Behind the shoe on an exoskeleton's foot, a band has to stop the heel sliding back off the sole. It joins two upright cheeks whose inner faces are 100 mm apart, by three 4 mm rivets on each side, 27 mm behind the ankle axis and 32, 43 and 54 mm above the sole plate; the sole ends 72 mm behind the axis. Should the shin cuff be loose, the knee's full 100 N m would press the band against the heel with about 270 N. Shoes go in and out many times a day, often wet; 100 are wanted a year.

The heel needs a band that gives a little and springs back, so I choose polypropylene, which bends over and over without cracking and doesn't mind water. A strip 2 mm thick and 38 mm wide is cut from sheet and bent hot into a U.

It lies inside the cheeks, 96 mm clear, so the shoe presses it against them rather than off its rivets. The two corners have a 35 mm inside radius, close to a shoe's heel, and the back stays 2 mm inside the sole's end.

Half of 270 N pulls in each arm. Across the three rivet holes 51 mm² are left, so the stress is below 3 MPa. The holes lie 10 mm from the ends, and the corners are rounded to 5 mm so that they don't catch.

The model, in build123d:

```python
"""Heel loop. Origin midway between the cheeks, on the ankle axis in y, and level with the middle rivets, 43 mm above the sole plate; y points rearward, z up."""

import math
from build123d import *

Z = Vector(0, 0, 1)
HEEL = 72
CUP_HALF = 54
CUP_T = 4
LOOP_W = 38
LOOP_RIVET_Y = 27
LOOP_RIVET_Z = (32, 43, 54)
LADDER_T = 2
HEM = 5
STITCH = (1, 0.2)
RIVET_HOLE = 4.2


class Strip:
    """Sheet that is folded along parallel lines. Its underside follows the corners (x, y, radius) in XY, moved to the right by offset;
    the material lies to the right of that path, and its width runs along Z. In the blank, x runs along the path and y is Z."""

    def __init__(self, thickness, *corners, offset=0):
        self.thickness, self.flats, self.bends = thickness, [], []
        points = [Vector(corner[:2]) for corner in corners]
        ways = [(b - a).normalized() for a, b in zip(points, points[1:])]
        turns = [math.atan2(b.cross(a).Z, a.dot(b)) for a, b in zip(ways, ways[1:])]
        setbacks = [0, *(corner[2] * math.tan(abs(turn) / 2) for corner, turn in zip(corners[1:], turns)), 0]
        run = 0
        for k, way in enumerate(ways):
            length = (points[k + 1] - points[k]).length - setbacks[k] - setbacks[k + 1]
            if length > 1e-6:
                start = points[k] + way * setbacks[k] + way.cross(Z) * offset
                self.flats.append((run, run + length, Plane(start - way * run, way, way.cross(Z))))
                run += length
            if k < len(turns):
                inside = corners[k + 1][2] + (-offset - thickness if turns[k] > 0 else offset)
                earlier = self.bends.pop()[0] if length <= 1e-6 else 0
                self.bends.append((earlier + math.degrees(turns[k]), inside))
                run += abs(turns[k]) * (inside + thickness / 2)
        self.length = run

    def middle(self, flat):
        return (self.flats[flat][0] + self.flats[flat][1]) / 2

    def at(self, run, across=0, height=0):
        """The place on the folded piece of a point of the blank."""
        return next(Location(plane) for start, end, plane in self.flats if run <= end + 1e-6) * Pos(run, across, height)

    def fold(self, blank, layer=None, mode=Mode.ADD):
        """Adds the folded blank to the current part, or only a layer of it, between two heights over the underside."""
        def between(start, end):
            return (blank & Face(Wire.make_polygon([(start, -999), (end, -999), (end, 999), (start, 999)]))).faces()

        low, high = layer or (0, self.thickness)
        lengths = [Solid.extrude(plane.offset(low) * face, plane.z_dir * (high - low)) for start, end, plane in self.flats for face in between(start, end)]
        for (angle, inside), (_, start, plane), (end, _, _) in zip(self.bends, self.flats, self.flats[1:]):
            axis = Axis(plane.from_local_coords((start, 0, inside + self.thickness if angle > 0 else -inside)), Z * -angle)
            for span in (face.bounding_box() for face in between(start, end)):
                section = [(start, span.min.Y, low), (start, span.max.Y, low), (start, span.max.Y, high), (start, span.min.Y, high)]
                lengths.append(Solid.revolve(plane * Face(Wire.make_polygon(section)), abs(angle), axis))
        add(lengths[0].fuse(*lengths[1:], tol=1e-4), mode=mode)


def hem(blank):
    """The line of stitches along a cloth blank's bound edge."""
    edge = blank.face().outer_wire()
    return Sketch() + (Face(edge.offset_2d(STITCH[0] / 2 - HEM)) - Face(edge.offset_2d(-STITCH[0] / 2 - HEM)))


LOOP_HALF, LOOP_LAP = CUP_HALF - CUP_T - LADDER_T, 10
HEEL_LOOP = Strip(LADDER_T, (LOOP_HALF, LOOP_RIVET_Y - LOOP_LAP), (LOOP_HALF, HEEL - 4, 35), (-LOOP_HALF, HEEL - 4, 35), (-LOOP_HALF, LOOP_RIVET_Y - LOOP_LAP))
strip = HEEL_LOOP
width = LOOP_W
radius = 5
holes = [LOOP_LAP, HEEL_LOOP.length - LOOP_LAP]
rows = [z - LOOP_RIVET_Z[1] for z in LOOP_RIVET_Z]
d = RIVET_HOLE
hemmed = False

with BuildPart() as strap:
    with BuildSketch(mode=Mode.PRIVATE) as blank:
        RectangleRounded(strip.length, width, radius, align=(Align.MIN, Align.CENTER))
        for run in holes:
            with Locations(*[(run, across) for across in rows]):
                Circle(d / 2, mode=Mode.SUBTRACT)
    strip.fold(blank.sketch)
    if hemmed:
        strip.fold(hem(blank.sketch), (-1, STITCH[1]), Mode.SUBTRACT)

result = strap.part
```
